Three upright rods guide two sliding carriers inside a robot tool. Heights are from the top of the base floor.

- Foot: a 6 mm hole through the 6 mm thick floor.
- Head: an 8 mm seat, 3 mm deep, in the underside of a bulkhead at 149 mm. An M5 screw from above reaches 8 mm into the rod and clamps it to the bulkhead, which alone must set its height.
- Carriers run on 8 mm bushes.
- A stop collar is held by a 2 mm cross pin at 80 mm. The rod is fitted with this pin square to the plane in which the lower carrier tilts.
- The lower carrier's drive is off-centre and tilts it with 80 N m, shared by the three rods. Its bushes are 32 mm apart, and the lower one's centre comes down to 8 mm.
- Dry, dusty air; no regular oiling.
- Six a year.

Bending decides the material. Each rod takes 80/3 = 26.7 N m as a couple. With pinned ends 149 mm apart, the moment at the upper bush is 26.7/149 × 109 = 19.5 N m, which is about 390 MPa in an 8 mm rod. Soft 303 yields at roughly half that. I use 420 stainless, turned and drilled, hardened to 34 HRC, then ground on the running face and the pilot.

The running diameter is 7.97 mm, for the 8 mm bushes. The foot is a 6 mm long pilot of 5.97 mm with a 0.6 mm chamfer to find its hole. The rod is 157.7 mm long, so when the screw draws it up into the bulkhead, its shoulder stands 0.3 mm off the floor and the two seats don't fight.

The M5 thread is 11 mm deep, for 8 mm of screw. The 2 mm pin hole goes right through. The moment there is 26.7/149 × 69 = 12.4 N m, but with the pin square to the tilt the hole lies along the neutral axis and costs little. Turned a quarter, it would raise the stress there to about 430 MPa, before any notch effect.

The model, in build123d:

```python
"""Guide rod, foot down.

The origin is the end of the foot, 5.7 mm below the top of the base floor once fitted.
GUIDE_PIN_Z counts from there; the other heights (_Z) count from 42 mm below the floor's top.
"""

from build123d import *

PITCH = {2: 0.4, 2.5: 0.45, 3: 0.5, 4: 0.7, 5: 0.8, 8: 1.25}
RUN = 0.03  # comes off a running shaft
LEAD = 0.3  # lead-in chamfers
BASE_Z = 36
FLOOR_T = 6
STOP_D = 2
LIFT_UP = 10
SPIDER_Z = 61
COLUMN_H = 40
PLATE_Z = 133
GUIDE_D = 8
GUIDE_SEAT = 3
GUIDE_THREAD = 11
GUIDE_END_D, GUIDE_END_L, GUIDE_LIFT = 6, 6, 0.3
STOP_COLLAR_Z = SPIDER_Z + COLUMN_H + LIFT_UP
STOP_COLLAR_L = PLATE_Z - STOP_COLLAR_Z
BULKHEAD_Z = 191
GUIDE_Z = BASE_Z + FLOOR_T + GUIDE_LIFT - GUIDE_END_L  # a rod stands on its shoulder until the M5 screw draws it up
GUIDE_L, GUIDE_PIN_Z = BULKHEAD_Z + GUIDE_SEAT - GUIDE_Z, STOP_COLLAR_Z + STOP_COLLAR_L / 2 - GUIDE_Z


def lathe_section(points):
    with BuildSketch(Plane.XZ) as section:
        Polygon(*points, align=None)
    return section.sketch


def hole(at, way, d, depth):
    """A flat-bottomed hole from a point along a direction."""
    return Solid.make_cylinder(d / 2, depth, Plane(at, z_dir=way))


def tapped(at, way, d, depth):
    """A blind thread with the tap drill's run-out beyond it."""
    return hole(at, way, d, depth) + hole(at, way, d - PITCH[d], depth + 3 * PITCH[d])


# Hardened, because the lower carrier's drive stands off the axis and its thrust bends the rods
r, end = (GUIDE_D - RUN) / 2, (GUIDE_END_D - RUN) / 2
with BuildPart() as rod:
    revolve(lathe_section([(0, 0), (end - 2 * LEAD, 0), (end, 2 * LEAD), (end, GUIDE_END_L), (r - LEAD, GUIDE_END_L), (r, GUIDE_END_L + LEAD), (r, GUIDE_L - LEAD), (r - LEAD, GUIDE_L), (0, GUIDE_L)]))
    add(tapped((0, 0, GUIDE_L), (0, 0, -1), 5, GUIDE_THREAD), mode=Mode.SUBTRACT)
    with Locations(Location((0, 0, GUIDE_PIN_Z), (0, 90, 0))):
        Hole(STOP_D / 2)

result = rod.part
```
